A router's head wears a plastic hood with 5 mm ABS walls, about 30 kg with its fittings, which is held at the back on two steel brackets and, about 600 mm farther forward, by its roof. On each side three M6 x 20 screws, 70 mm apart in a vertical row, come from behind through the 5 mm bracket and the hood's wall. The hood must come off for service again and again, with nobody inside to hold nuts. Design what receives the screws on the inside of the wall, for 200 pieces a year. It rides along at 3 m/s² and more, and must not let the screws pull through the plastic.

Threads in 5 mm ABS would wear out, and loose nuts can't be reached. A tapped metal strip, glued to the inside of the wall, solves both.

I saw it from aluminium flat bar, 30 x 10 mm and 200 mm long. Three M6 threads at 70 mm pitch leave 30 mm beyond the outer ones. Of each 20 mm screw, 10 mm are taken up by bracket and wall. The other 10 mm fill the strip's full thickness, which is enough thread for repeated use in aluminium.

The strip also spreads the load. The roof's fixing takes the overhang. Even if one strip then bore half the hood's weight, about 150 N, its glued face of 30 x 200 = 6,000 mm² would see only about 0.025 MPa. Once the screws are tight they clamp the wall between strip and bracket, and the glue mainly keeps the strip in place while the hood is off.

The model, in CadQuery:

```python
"""Hood strip."""

import cadquery as cq

HOOD_SCREW_Z = (240, 310, 380)
HOOD_STRIP = (10, 30, 200)


def make_hood_strip():
    """Glued inside the shell; it takes the screws that come from behind."""
    t, w, h = HOOD_STRIP
    return (
        cq.Workplane("YZ")
        .rect(w, h)
        .extrude(t)
        .pushPoints([(0, z - HOOD_SCREW_Z[1]) for z in HOOD_SCREW_Z])
        .circle(6 / 2)
        .cutThruAll()
    )


result = make_hood_strip()
```
